The rotor of a small folding drone needs a centre piece that joins its shaft to two blades, which must swing freely and survive a strike at 8,100 rpm. Heights are from the shaft's end: the shaft is 1.3 mm thick with a knurl 1.4 mm over its crests and steps up to 1.5 mm at −2.6 mm, level with a fixed bush face that must keep 0.15 mm of clearance, and a fixed ring with a 4.5 mm hole reaches +0.1 mm. The blades have eyes 6.8 mm across and 2.2 mm thick with 3.2 mm bores, 8 mm either side of the axis; a top plate with 3.1 mm sockets, 1.05 mm deep, closes over them and is held by one central 1.4 × 4 mm screw, whose head seats 1.05 mm above the plate's underside. Each blade pulls outward with about 11 N, the shaft brings 4.4 mN·m, and 800,000 are needed a year.

Nylon (PA6) is tough enough for blade strikes and grips a knurl well, and moulding gives the whole shape in one piece.

A deck 1 mm thick and 23 × 7 mm carries two 3 mm posts. Even if a post stood alone, 11 N at 1.2 mm would bend it with only about 5 MPa. Its top also enters the plate's socket, so it is held at both ends.

The central neck stands 2.4 mm above the deck. The top plate clamps on the neck and leaves the 2.2 mm eyes 0.2 mm of play, so they swing however tight the screw is.

Below the deck, a slim sleeve passes through the ring to 0.15 mm above the bush. The deck's underside clears the ring by 0.5 mm. The 1.27 mm bore presses on to the knurl and ends at a 0.55 mm floor, which stops the hub on the shaft's end. The screw's pilot lies above that floor. The posts are cored from below against sink marks.

The part in OpenSCAD (millimetres):

```openscad
// Hub. The shaft's end, from which the heights are given, lies at z = 12.8.
// The shaft turns in two bushes, and carries its driving gear on a collar below them.

$fn = 96;
eps = 0.01;

WALL = 1.0;
RIB_DRAFT = 0.6;
SMALL_PILOT = 1.1;
BUSH_FLANGE_H = 0.5;
TUBE = [5.05, 9.7];  // the faces that the two bushes' flanges bear on
END_PLAY = 0.2;  // the gear stops on the shaft's collar and the hub on its end, so the shaft's length sets this
GEAR_PLAY = 0.05;  // the share of it over the gear, which the thrust takes up; the rest lies under the hub
SHAFT_STEP = TUBE[1] + BUSH_FLANGE_H;
SHAFT_TOP = 12.8;
SPIGOT_D = 1.3;  // the hub's seat: its knurl, 1.4 over the crests, passes the gear's bore and the bushes untouched
LIGHT_PRESS = 0.03;
HUB_FOOT = SHAFT_STEP + END_PLAY - GEAR_PLAY;
HUB_DECK = 14.4;
HUB_NECK = 16.8;
HUB_FLOOR = 0.55;
HUB_L = 24;
HUB_W = 7.4;
HUB_SLEEVE = 3.8;
PIVOT = 8;
PIVOT_D = 3;

bore = SPIGOT_D - LIGHT_PRESS;

// Each child, and its twin on the other side.
module both(x) {
    for (s = [1, -1]) translate([s * x, 0, 0]) children();
}

// A round boss or core pin along z, of diameter d at its tip.
module boss(root, tip, d, draft = RIB_DRAFT) {
    h = abs(root - tip);
    r_root = d / 2 + h * tan(draft);
    translate([0, 0, min(root, tip)])
        cylinder(h = h, r1 = root < tip ? r_root : d / 2, r2 = root < tip ? d / 2 : r_root);
}

module pin(z0, z1, d) {
    translate([0, 0, z0]) cylinder(h = z1 - z0, d = d);
}

// A pin with a chamfered top.
module post(z0, z1, d, c) {
    hull() {
        pin(z0, z1 - c, d);
        pin(z0, z1, d - 2 * c);
    }
}

module slot(l, w) {
    hull() both((l - w) / 2) circle(d = w);
}

module hub_post_cores() {
    both(PIVOT) boss(HUB_DECK - 2, HUB_NECK, 1.1);
}

module hub_pilot() {
    pin(SHAFT_TOP + HUB_FLOOR, HUB_NECK + eps, SMALL_PILOT);
}

module hub() {
    difference() {
        union() {
            translate([0, 0, HUB_DECK - WALL])
                linear_extrude(WALL) slot(HUB_L - 1, HUB_W - 0.4);
            boss(HUB_DECK - 0.5, HUB_FOOT, HUB_SLEEVE - 0.1);
            boss(HUB_DECK - 0.5, HUB_NECK, HUB_SLEEVE);
            both(PIVOT) post(HUB_DECK - 0.5, HUB_NECK + 1, PIVOT_D, 0.3);
        }
        pin(HUB_FOOT - eps, SHAFT_TOP, bore);
        boss(HUB_FOOT - eps, HUB_FOOT + 0.3, bore, 35);
        hub_pilot();
        hub_post_cores();
    }
}

hub();
```
